Electric leads have to get through the wall of a crew sphere at 115 MPa. We need a plug for the hole that carries a bought connector; two holes, so two plugs a year.

Measure along the hole's axis from the sphere's centre. The hole is a cone of 45° half-angle, 26 mm in radius at 895 mm and 128 mm at the outside, 997 mm out. The titanium hull round it carries 580 MPa in compression at depth, and the plug has to pass that on. The connector has an M20 stub 25 mm long and a 46 mm shoulder that seals on a flat face. Its leads come through to the cabin side by side, 12 mm across in all. Outside is seawater, inside is cabin air.

The sea should push the plug tighter into its hole, so I make it a cone with the hull's own 45° angle, wide end out. It is turned from titanium grade 2 bar and welded into the titanium hull. The cone grows from 26 to 130 mm in radius over 104 mm, and a 20 mm rim above it ends in the flat face for the connector.

A 14 mm bore lets the 12 mm of leads through and takes away little metal. The M20 thread is 30 mm deep, so the 25 mm stub cannot bottom before its shoulder seals.

The weak point is the material. The plug fills a hole in a wall that carries 580 MPa, and grade 2 yields at about 275 MPa. It is not good for full depth until plug and hull are in a much stronger alloy.

The part in build123d (millimetres):

```python
"""Penetrator plate."""

from build123d import *

DOWN = (0, 0, -1)
ON = (Align.CENTER, Align.CENTER, Align.MIN)
PITCH = {3: 0.5, 4: 0.7, 5: 0.8, 6: 1, 8: 1.25, 10: 1.5, 12: 1.75, 16: 2, 20: 2.5}  # ISO 261, coarse


def facing(at, way):
    """A place whose z points that way."""
    return Location(Plane(origin=at, z_dir=way))


def drill(spots, d, depth, way=DOWN):
    if spots:
        with Locations(*[facing(spot, way) for spot in spots]):
            Cylinder(d / 2, depth, align=ON, mode=Mode.SUBTRACT)


def tap(spots, d, depth, way=DOWN):
    """Blind tapped holes, drilled three pitches deeper."""
    drill(spots, d, depth, way)
    drill(spots, round(d - PITCH[d], 1), depth + 3 * PITCH[d], way)


def outline(points, radius=0):
    """A polygon; a point's third number, or else radius, rounds its corner."""
    with BuildSketch() as sketch:
        with BuildLine():
            Polyline(*[p[:2] for p in points], close=True)
        make_face()
        for p in points:
            if r := p[2] if len(p) > 2 else radius:
                fillet(sketch.vertices().sort_by_distance((*p[:2], 0))[0], r)
    return sketch.sketch


def turned(*profile):
    """A piece of revolution about z, from points (radius, z)."""
    with BuildPart() as piece:
        revolve(Plane.XZ * outline(profile), Axis.Z)
    return piece.part


PENETRATOR_CONE = (30, 899, 45)

r, h, _ = PENETRATOR_CONE
with BuildPart() as piece:
    add(turned((0, h - 4), (r - 4, h - 4), (r + 100, h + 100), (r + 100, h + 118), (r + 98, h + 120), (0, h + 120)))
    drill([(0, 0, h + 120)], 14, 124)
    tap([(0, 0, h + 120)], 20, 30)

result = piece.part
```
